An angle sensor reads a small magnet on the tail of a motor shaft. Design the piece that carries the magnet.

Measure from the rear face of the shaft's last bearing. The shaft, 3.003 mm in diameter, ends at 1.4 mm. The bearing's inner ring, 5.2 mm across, turns with it; the outer parts stand still. The magnet is a disc of 4 × 1.5 mm, magnetised across its diameter. The sensor's face is at 3.9 mm and wants a gap of 1 mm. From 0.9 to 3.0 mm a fixed cover surrounds the space, with a 6 mm hole.

The magnet must sit on the axis and stay there at 36,000 rpm and through steam sterilising at 134 °C. The piece must not short-circuit the magnet's field. 3,000 a year.

With the sensor at 3.9 mm and a 1 mm gap, the magnet's face belongs at 2.9 mm. Its 1.5 mm thickness then puts its back exactly at the shaft's end. A plain sleeve 2.9 mm long does the job, with a shaft bore for the first 1.4 mm and a magnet pocket for the rest.

It is turned from 303, which is practically non-magnetic, so the rim round the magnet doesn't draw off its field. Bore and pocket share one axis.

The 2.98 mm bore is pressed onto the shaft until the sleeve meets the bearing's inner ring, which sets the sensor gap without a gauge. The pocket is 4.05 mm, leaving 0.025 mm a side for adhesive while keeping the magnet central.

The outside is 5.2 mm. That leaves 0.57 mm of wall round the magnet and 0.4 mm to the fixed cover, and the sleeve touches nothing of the bearing that stands still.

The part in CadQuery (millimetres):

```python
"""Magnet holder."""

import cadquery as cq

EDGE = 0.15  # chamfer
PRESS = 0.02  # shaft bore under the bearing's bore; on the 3.003 shaft the interference is 0.023
BEARING_BORE = 3
JOURNAL_HOLE_D = BEARING_BORE - PRESS
TAIL_L = 1.4
TARGET_L = 1.5
TARGET_POCKET_D = 4.05
HOLDER_D = 5.2

result = (
    cq.Workplane("XY")
    .circle(HOLDER_D / 2)
    .circle(JOURNAL_HOLE_D / 2)
    .extrude(TAIL_L)
    .faces("<Z")
    .edges()
    .chamfer(EDGE)
)
target = (
    cq.Workplane("XY", origin=(0, 0, TAIL_L))
    .circle(HOLDER_D / 2)
    .circle(TARGET_POCKET_D / 2)
    .extrude(TARGET_L)
    .faces(">Z")
    .edges(cq.selectors.RadiusNthSelector(0))
    .chamfer(EDGE)
)
result = result.union(target)
```
